This part is the pistol grip of a caulking gun and houses its squeeze mechanism; positions are from the axis of a 7 mm push rod, at the flat back of the cup ahead, which is flat to 24.8 mm radius and has four 5 mm jig holes, 16.2 mm to each side and 10.5 mm above and below the axis. The rod slides and turns through the part; a 5 mm trigger pivot lies 41.5 mm behind and 25.5 mm below, a 4 mm pawl pivot 20.2 mm behind and 12.5 mm below, and the moving parts between its walls are up to 17.4 mm wide. The trigger stops on a plane that crosses the axis 52.2 mm behind the cup and leans back 11° toward the bottom, the trigger pivot is pushed back with up to 1,460 N, and 200,000 a year are needed for outdoor use in gloved hands.

A channel open at the front and top suits this: its walls carry both pivots, its back is the palm rest and the trigger's stop, and the mechanism goes in through the openings. I press it from 1.2 mm S355 sheet and powder coat it once it is welded to the cup, since the welds need bare steel.

It is 20.4 mm wide outside and 18 mm inside, which leaves 0.3 mm a side at the widest moving part, or 0.22 mm once the walls carry their 0.08 mm coat. The trigger pivot's load bears on two walls: 730 N / (5 × 1.2 mm) = 122 MPa. The holes are 5.3 and 4.3 mm, to allow for the coat, and are pierced in line.

The rod runs in a collar 2.8 mm high with a 7.5 mm bore, turned up from the back. Two flanges spread onto the cup. Each has three pressed projections for welding, all on the cup's flat, and the jig holes pass through the flanges too. The grip reaches 138 mm below the rod.

The part in CadQuery (millimetres):

```python
"""Handle."""

from math import cos, radians, sin, tan
import cadquery as cq

HANDLE_T = 1.2
CUP_T = 1.4
CRADLE_R = 26.2  # outside radius of the cartridge's cradle, which fits inside the cup
CUP_R = CRADLE_R + CUP_T
GUIDE_D, COLLAR_L, COLLAR_R = 7.5, 2.8, 0.3
JIG_HOLE_D, JIG_Y, JIG_Z = 5, 16.2, 10.5
HANDLE_W, BEND_R = 20.4, 1
BACK_X, BACK_LEAN, BACK_TOP, BACK_BOTTOM = -53.5, 11, 19.5, -140
FLANGE_Y, FLANGE_Z = 25, 24.5
FLANGE = [(HANDLE_W / 2 + BEND_R, FLANGE_Z), (FLANGE_Y, 14, 20), (FLANGE_Y, -14, 20), (HANDLE_W / 2 + BEND_R, -FLANGE_Z)]
WELD_Y, WELD_PITCH, WELD_D, WELD_H = 14.3, 16.3, 3.4, 0.5
PIVOT, HOLD_PIVOT = (-41.5, -25.5), (-20.2, -12.5)
PIVOT_D = 5
PIN_D = 4
COATED_PLAY = 0.3


def polar(r, angle, origin=(0, 0)):
    return origin[0] + r * cos(radians(angle)), origin[1] + r * sin(radians(angle))


def turned(point, angle, origin=(0, 0)):
    return polar(point[1], angle + 90, polar(point[0], angle, origin))


def on_back(up, ahead=0):
    """A point measured along the handle's back from the rod, and ahead of it."""
    return turned((ahead, up), -BACK_LEAN, (BACK_X, 0))


BEND_OUT = BEND_R + HANDLE_T
HANDLE_SIDE = [on_back(BACK_TOP, -1), on_back(BACK_TOP, BEND_OUT), (-11.5, 28.3, 20), (-WELD_H - BEND_OUT, FLANGE_Z), (1, FLANGE_Z),
               (1, -FLANGE_Z), (-WELD_H - BEND_OUT, -FLANGE_Z), (-28, -32, 2), (-60, -129.5, 30), on_back(BACK_BOTTOM, BEND_OUT),
               on_back(BACK_BOTTOM, -1)]
JIG_HOLES = [(y, z) for y in (-JIG_Y, JIG_Y) for z in (-JIG_Z, JIG_Z)]
WELDS = [(y, k * WELD_PITCH) for y in (-WELD_Y, WELD_Y) for k in (-1, 0, 1)]


def plate(corners):
    """A polygon whose corners may carry a fillet radius as their third number."""
    points = [c[:2] for c in corners]
    sketch = cq.Sketch().polygon([*points, points[0]])
    for x, y, r in [c for c in corners if len(c) > 2]:
        sketch = sketch.vertices(cq.selectors.NearestToPointSelector((x, y, 0))).fillet(r).reset()
    return sketch


def handle_form(inset, past=0):
    """The room inside the handle's channel and ahead of its flanges, inset from the outside, with the collar's bore and the weld projections."""
    half, face, low, high = HANDLE_W / 2 - inset, inset - WELD_H - HANDLE_T, BACK_BOTTOM - 5 - past, FLANGE_Z + 10 + past
    foot = WELD_D / 2 - (HANDLE_T - inset) * tan(radians(22.5))

    collar_end = cq.Plane(
        origin=(BACK_X + COLLAR_L, 0, 0),
        xDir=(0, 1, 0),
        normal=(-cos(radians(BACK_LEAN)), 0, sin(radians(BACK_LEAN))),
    )
    bore = (
        cq.Workplane("YZ", origin=(BACK_X - 2 * COLLAR_L, 0, 0))
        .circle(GUIDE_D / 2 + inset)
        .extrude(4 * COLLAR_L)
        .intersect(cq.Workplane(collar_end).rect(HANDLE_W, HANDLE_W).extrude(HANDLE_W))
    )

    cone = cq.Solid.makeCone(foot, foot - WELD_H, WELD_H)
    welds = (
        cq.Workplane("YZ", origin=(face, 0, 0))
        .pushPoints(WELDS)
        .eachpoint(lambda loc: cone.moved(loc), True)
    )

    front = (
        cq.Workplane("XY")
        .box(10 + past, 2 * (CUP_R + 5 + past), -2 * low, centered=(False, True, True))
        .translate((face, 0, 0))
    )

    return (
        cq.Workplane("XZ")
        .polyline([on_back(low, inset), (face, on_back(low)[1]), (face, on_back(high)[1]), on_back(high, inset)])
        .close()
        .extrude(half, both=True)
        .faces("<X").edges("not |Y").fillet(BEND_OUT - inset)
        .union(front)
        .edges("|Z").filter(lambda e: abs(e.Center().y) < HANDLE_W).fillet(BEND_R + inset)
        .cut(welds)
        .cut(bore)
        .faces("<X").edges("not %LINE").fillet(COLLAR_R + HANDLE_T - inset)
    )


handle = (
    handle_form(0)
    .cut(handle_form(HANDLE_T, past=1))
    .intersect(cq.Workplane("XZ").placeSketch(plate(HANDLE_SIDE)).extrude(FLANGE_Y, both=True))
)

flange = plate([*FLANGE, *[(-y, *rest) for y, *rest in FLANGE[::-1]]])
around_flange = (
    cq.Workplane("YZ")
    .rect(2 * CUP_R, 2 * CUP_R)
    .extrude(-WELD_H - BEND_OUT)
    .cut(cq.Workplane("YZ").placeSketch(flange).extrude(-WELD_H - BEND_OUT))
)
jig_holes = cq.Workplane("YZ").pushPoints(JIG_HOLES).circle(JIG_HOLE_D / 2).extrude(-WELD_H - BEND_OUT)
handle = handle.cut(around_flange).cut(jig_holes)

for place, d in ((PIVOT, PIVOT_D), (HOLD_PIVOT, PIN_D)):
    handle = handle.cut(
        cq.Workplane("XZ").moveTo(*place).circle((d + COATED_PLAY) / 2).extrude(HANDLE_W, both=True)
    )

result = handle
```
